On each side of a drone's battery a fabric strap, 38 mm wide and 1.5 mm thick, must be tied down to the spray tank's top, and 400 of these anchors are needed a year. The tank offers two M5 threads 58 mm apart, each in a round pad 20 mm across that stands 2 mm above the tank's skin, and the strap's eye lies midway between them. The strap pulls upward and 30° toward the battery with up to 75 N, is never taken off in daily use, must not chafe, and is wet with chemicals much of the time.

A hook or a single-screw loop would pull off centre and lever on the plastic wall. A flat bar across both pads takes the strap round its middle, so the pull splits evenly between two screws.

The pads already lift the bar 2 mm, which lets the 1.5 mm strap pass underneath. The bar can therefore stay flat, with no bend, laser-cut from 3 mm 5052-H32.

It is 13 mm wide and 74 mm long with round ends. Taken as one point load in the middle of the 58 mm span, 75 N gives 75 x 58 / 4 = 1,090 N mm, or 56 MPa on the 13 x 3 section, under a third of the yield. The 5.5 mm holes keep 3.75 mm of metal at each side.

After cutting, the bars are tumbled. A laser's edge is sharp enough to saw through webbing that works on it in flight. Black anodising then protects them from the spray.

CAD program (OpenSCAD, mm):

```openscad
// Strap anchor. A flat bar on two inserts; the strap goes round it between them, and so has no lever on the tank's wall.

$fn = 96;

CLEAR_M5 = 5.5;  // ISO 273 clearance hole
ANCHOR_W = 13;
ANCHOR_L = 74;
ANCHOR_T = 3;
ANCHOR_HOLES = [29, -29];

eps = 0.01;

module slot_overall(length, width) {
    hull()
        for (side = [-1, 1])
            translate([0, side * (length - width) / 2])
                circle(d = width);
}

module anchor() {
    difference() {
        linear_extrude(ANCHOR_T)
            slot_overall(ANCHOR_L, ANCHOR_W);
        for (y = ANCHOR_HOLES)
            translate([0, y, -eps])
                cylinder(d = CLEAR_M5, h = ANCHOR_T + 2 * eps);
    }
}

anchor();
```
